Needed: the top plate of a classroom robot car, 3,000 a year, handled daily by pupils. Positions in mm from its centre, x toward the tail.
- Stands on M3 posts at (−86.5, ±20.5), (−51, ±54.5), (72.2, ±43.6), (95.5, ±19.5).
- M3 for the controller: (47, 24.1), (−5, 19.1), (−5, −8.9), (45.8, −24.1); light follower: (−61, ±15); receiver: (−59.4, −54.4).
- Ten 1.3 wires rise from plugs just below, x −17 to −11, y −15 to 8; four more pass down beside them.
- Slide switch below (63.5, 50): 3 square knob, 3.5 travel along y, M2 screws 19 apart along y.
- Charging socket at (64, −50): M8, flats 7.3 apart along x, must not turn.
- Screwdriver access to trimmer screws at (−49.1, −33.7) and (−50, 31.6).
- Optional hobby servo at (−52, 0): 40 × 20 body, holes 48 × 10 apart.
- There the light follower's board lies 10 above the plate, and the motor driver's terminals end 8.4 below it, x −44 to −36.
- Tyres, 66 diameter: inner faces y ±47.5, axle x 25, 12 below the plate.
- Carries 0.2 kg of added sensors near the nose.
- Two foam pads, 26 × 10, stuck under it at (63.5, ±22), press on the cells below.

Almost everything here is an opening, so I laser cut the plate from 2 mm 5052 sheet, then tumble and black anodise it. The sensors weigh only 2 N, but the foam and pupils' hands push harder. Say 50 N midway between the posts at x −51 and 72.2: 50 × 123 / 4 = 1,540 N mm, on the 46 mm of metal left beside the wire slot, is 50 MPa, and 5052-H32 yields at 160 or more.

The outline is 200 × 126, narrowed to 90 between the tyres for 2.5 mm of clearance each side. The wires come up through a slot 36 × 14, directly over their plugs, so they need not bend under the plate.

The switch knob gets a 4 × 8 window, which leaves 0.75 at each end of its travel. The charging socket's hole is 8.2 with flats 7.5 apart; the flats hold the socket while its nut is tightened. Two 4.5 holes at (−49.5, ±32.7), up to 1.2 off the screws, let a 2 mm screwdriver straight down to the trimmers. The servo window is 40.5 × 20.5 with 4.3 holes. That leaves 0.25 on each side of the body, where a window 20 wide would leave its width no clearance. The window's corners have a radius of 0.5, because a radius of 1 would catch a square-cornered body by 0.06. A standard servo also reaches some 27 below its flange, which is 25 below the plate, and the driver's terminals are in the way from 8.4 down. It has to stand on four 20 mm spacers, which leave about 3 over the terminals, with the light follower taken off. The receiver gets its 5 V and ground through the follower, so it then needs two longer leads, to the pins that the follower leaves free on the controller's supply header.

Rows of 3.2 holes along the sloping ends and long slots beside the servo window give added sensors a choice of places. There is also a round window, 27 across, near the tail.

The model, in build123d:

```python
"""Upper deck."""

import math
from build123d import *

SIDES = (-1, 1)  # left, right
M3_CLEAR = 3.2
M2_CLEAR = 2.2
LONG_POST = 30
SHORT_POST = 10
WASHER_T = 0.5
DECK_T = 2
LOWER_TOP = 15
UPPER_Z = LOWER_TOP + LONG_POST
UPPER_TOP = UPPER_Z + DECK_T
DECK_END, WING_Y, WAIST_Y = 100, 63, 45
NOSE_Y, NOSE_ANGLE, FRONT_WING_X = 26.5, 40.5, -47
TAIL_Y, TAIL_ANGLE, REAR_WING_X = 29, 134, 58
CORNER_R, WING_R = 5, 2
NOTCH_Y, NOTCH_DEPTH, NOTCH_R = 21.5, 3.5, 1.5
NOSE_POST, WING_POST = (-86.5, 20.5), (-51, 54.5)
TAIL_POST, TAIL_SLOT = (95.5, 19.5), 33.5
NOSE_ROW_X, NOSE_ROW_PITCH = -92, 8
TAIL_ROW_X, TAIL_ROW_PITCH = 96, 10
FRONT_ROW, FRONT_INNER_ROW, FRONT_ROW_PITCH = (-81.5, 35.5), (-74, 31.5), 9.7
REAR_ROW, REAR_ROW_PITCH = (92, 32.5), 10.2
SERVO_X, SERVO_WINDOW, SERVO_HOLES, SERVO_HOLE = -52, (40.5, 20.5), (48, 10), 4.3  # for a standard hobby servo, with 0.25 on each side of its 40 x 20 body
SERVO_RIB = (52.5, 2.4)
SENSOR_SLOT = ((-75, 25), (-32, 25), 4.5)  # from, to, width
MOTOR_SLOT = ((-19, 37.5), (43, 37.5), 4)
TIE_SLOTS = [((84.5, 5), (89.5, 5), 3), ((84.5, 11), (89.5, 11), 3)]
CABLE_SLOT = ((-15.5, -11), (-15.5, 11), 14)
CROSS_SLOT = ((34, -9.5), (34, 9.5), 9)
ROUND_WINDOW_X, ROUND_WINDOW_D = 63, 27
UPPER_SPARE = [(-59.5, 35), (-8, 24)]
TRIMMER_HOLE, TRIMMER_HOLE_D = (-49.5, 32.7), 4.5  # a screwdriver's way to each detector's inner trimmer
SWITCH_AT = (63.5, 50)
SWITCH_HOLES = 19
SWITCH_KNOB = 3
SWITCH_TRAVEL = 3.5
CHARGE_AT = (64, -50)
CHARGE_NECK = 8
CHARGE_FLATS = 7.3
CHARGE_PLAY = 0.2
PITCH = 2.54
UNO_HOLES = [(-13.97, 24.13), (-66.04, 19.05), (-66.04, -8.89), (-15.24, -24.13)]
UNO_ROW_Y = 24.13
DRIVER_HOLE_SQUARE = 35
DRIVER_HOLES = [(i * DRIVER_HOLE_SQUARE / 2, k * DRIVER_HOLE_SQUARE / 2) for i in SIDES for k in SIDES]
FOLLOWER_HEADER_X = 15.8
FOLLOWER_HOLES = [(0, -15), (0, 15)]
EYES, EYE_STEP, EYE_R = 6, 36, 20.2
EYE_ANGLES = [90 + k * EYE_STEP for k in range(EYES)]
DETECTOR_POST, DETECTOR_YAW = (-52, 40), 5
RECEIVER_YAW = 22.5


def along(start, angle, distance):
    return start[0] + distance * math.cos(math.radians(angle)), start[1] + distance * math.sin(math.radians(angle))


def both_sides(*points):
    return [(x, side * y) for x, y in points for side in SIDES]


def row(count, pitch=PITCH, x=0):
    return [(x, ((count - 1) / 2 - k) * pitch) for k in range(count)]


REAR_POST = along(TAIL_POST, TAIL_ANGLE, TAIL_SLOT)
FRONT_ROW_HOLES = [along(FRONT_ROW, NOSE_ANGLE, k * FRONT_ROW_PITCH) for k in range(4)]
RECEIVER_POST = both_sides(FRONT_ROW_HOLES[-1])[0]
REAR_ROW_HOLES = [along(REAR_ROW, TAIL_ANGLE, k * REAR_ROW_PITCH) for k in range(4)]
SWITCH_SCREWS = [(SWITCH_AT[0], SWITCH_AT[1] + y) for _, y in row(2, SWITCH_HOLES)]
CONTROLLER_PARTS = {
    "J1": ("Analog socket", -57.15, UNO_ROW_Y, -90), "J2": ("Short socket", -36.83, UNO_ROW_Y, -90),
    "J3": ("Short socket", -54.61, -UNO_ROW_Y, 90), "J4": ("Long socket", -30.23, -UNO_ROW_Y, 90),
    "J5": ("Programming header", -64.9, -1.27, 180), "J6": ("Supply header", -46.5, 18, 90),
    "J7": ("Power jack", -12, 17, 0), "J8": ("Latch header", -10.5, -20.5, 0),
}
DRIVER_PARTS = {
    "J1": ("Terminal", 16.8, 7.5, 0), "J2": ("Terminal", -16.8, -5.4, 180), "J3": ("Terminal", -16.8, 5.4, 180),
    "J4": ("Control header", 7, -7, 180), "J5": ("Pair header", 11, -1, 0), "J6": ("Pair header", 7, 5.5, 0),
    "U1": ("Bridge chip", -3.7, 0, 0),
}
FOLLOWER_PARTS = {
    "J1": ("Follower header", FOLLOWER_HEADER_X, 0, 180), "J2": ("Pair header", FOLLOWER_HEADER_X + PITCH, -3 * PITCH, 180), "RV1": ("Dial trimmer", 0.5, 0, 0),
    **{f"Q{k + 1}": ("Eye", *along((0, 0), angle, EYE_R), angle) for k, angle in enumerate(EYE_ANGLES)},
}
DETECTOR_PARTS = {
    "J1": ("Angled header", 5.5, 0, 0), "D1": ("Emitter", -11.5, 6.8, 180), "U2": ("Upright sensor", -13.8, -5.6, 180),
    "RV1": ("Low trimmer", 0.5, -7.2, 90), "RV2": ("Tall trimmer", 0, 7.2, 90),
}
RECEIVER_PARTS = {"J1": ("Angled header", 15, 0, 0), "U1": ("Flat sensor", -12.3, 0, 0)}
BOARDS = {
    "controller": (Location((61, 0, UPPER_TOP + SHORT_POST + WASHER_T)), UNO_HOLES, CONTROLLER_PARTS),
    "follower": (Location((-61, 0, UPPER_TOP + SHORT_POST)), FOLLOWER_HOLES, FOLLOWER_PARTS),
    "receiver": (Location((*RECEIVER_POST, UPPER_TOP + SHORT_POST), (0, 0, RECEIVER_YAW)), [(0, 0)], RECEIVER_PARTS),
    "driver": (Location((-23, 0, LOWER_TOP + SHORT_POST)), DRIVER_HOLES, DRIVER_PARTS),
    **{name: (Location((DETECTOR_POST[0], side * DETECTOR_POST[1], LOWER_TOP + SHORT_POST), (0, 0, -side * DETECTOR_YAW)), [(0, 0)], DETECTOR_PARTS)
       for name, side in (("left detector", -1), ("right detector", 1))},
}


def posts_of(*boards):
    return [tuple((BOARDS[board][0] * Pos(*hole)).position)[:2] for board in boards for hole in BOARDS[board][1]]


def slot(start, end, width):
    middle = ((start[0] + end[0]) / 2, (start[1] + end[1]) / 2)
    with BuildSketch() as opening:
        with Locations(middle):
            SlotCenterToCenter(math.dist(start, end), width, rotation=math.degrees(math.atan2(end[1] - start[1], end[0] - start[0])))
    return opening.sketch


def slot_pair(start, end, width):
    return [slot(a, b, width) for a, b in zip(both_sides(start), both_sides(end))]


def deck_blank(notched):
    """The deck's outline, with the slot and the rows of holes round its ends. This deck has no notch."""
    nose = (-DECK_END + (WING_Y - NOSE_Y) / math.tan(math.radians(NOSE_ANGLE)), WING_Y)
    tail = (DECK_END + (WING_Y - TAIL_Y) / math.tan(math.radians(TAIL_ANGLE)), WING_Y)
    corners = [((-DECK_END + NOTCH_DEPTH, NOTCH_Y), NOTCH_R), ((-DECK_END, NOTCH_Y), NOTCH_R)] if notched else []
    corners += [((-DECK_END, NOSE_Y), CORNER_R), (nose, CORNER_R), ((FRONT_WING_X, WING_Y), WING_R), ((FRONT_WING_X, WAIST_Y), WING_R),
                ((REAR_WING_X, WAIST_Y), WING_R), ((REAR_WING_X, WING_Y), WING_R), (tail, CORNER_R), ((DECK_END, TAIL_Y), CORNER_R)]
    corners = corners[::-1] + [((x, -y), radius) for (x, y), radius in corners]
    with BuildSketch() as blank:
        Polygon(*[point for point, _ in corners], align=None)
        for point, radius in corners:
            fillet(blank.vertices().sort_by_distance(point)[0], radius)
        add(slot(*both_sides(NOSE_POST), M3_CLEAR), mode=Mode.SUBTRACT)
        with Locations(*row(5, NOSE_ROW_PITCH, NOSE_ROW_X), *row(3, TAIL_ROW_PITCH, TAIL_ROW_X), *both_sides(WING_POST, *FRONT_ROW_HOLES)):
            Circle(M3_CLEAR / 2, mode=Mode.SUBTRACT)
    return blank.sketch


def double_flat(diameter, flats, z=0):
    with BuildSketch(Plane.XY.offset(z)) as section:
        Circle(diameter / 2)
        Rectangle(flats, diameter + 1, mode=Mode.INTERSECT)
    return section.sketch


with BuildPart() as deck:
    with BuildSketch():
        add(deck_blank(notched=False))
        with Locations((SERVO_X, 0)):
            RectangleRounded(*SERVO_WINDOW, 0.5, mode=Mode.SUBTRACT)  # a radius of 1 would catch the body's corners
            SlotOverall(*SERVO_RIB, mode=Mode.SUBTRACT)
            with GridLocations(*SERVO_HOLES, 2, 2):
                Circle(SERVO_HOLE / 2, mode=Mode.SUBTRACT)
        add([slot(*CABLE_SLOT), slot(*CROSS_SLOT)], mode=Mode.SUBTRACT)
        for sizes in (SENSOR_SLOT, MOTOR_SLOT, *TIE_SLOTS, (TAIL_POST, REAR_POST, M3_CLEAR)):
            add(slot_pair(*sizes), mode=Mode.SUBTRACT)
        with Locations((ROUND_WINDOW_X, 0)):
            Circle(ROUND_WINDOW_D / 2, mode=Mode.SUBTRACT)
        with Locations(*both_sides(TRIMMER_HOLE)):
            Circle(TRIMMER_HOLE_D / 2, mode=Mode.SUBTRACT)
        with Locations(SWITCH_AT):  # for the switch's knob
            RectangleRounded(SWITCH_KNOB + 1, SWITCH_KNOB + SWITCH_TRAVEL + 1.5, 1, mode=Mode.SUBTRACT)
        with Locations(*SWITCH_SCREWS):
            Circle(M2_CLEAR / 2, mode=Mode.SUBTRACT)
        with Locations(CHARGE_AT):  # its flats keep the charging socket from turning
            add(double_flat(CHARGE_NECK + CHARGE_PLAY, CHARGE_FLATS + CHARGE_PLAY), mode=Mode.SUBTRACT)
        inner_row = [along(FRONT_INNER_ROW, NOSE_ANGLE, k * FRONT_ROW_PITCH) for k in range(3)]
        with Locations(*both_sides(*inner_row, *REAR_ROW_HOLES, *UPPER_SPARE), *posts_of("controller", "follower")):
            Circle(M3_CLEAR / 2, mode=Mode.SUBTRACT)
    extrude(amount=DECK_T)

result = deck.part
```
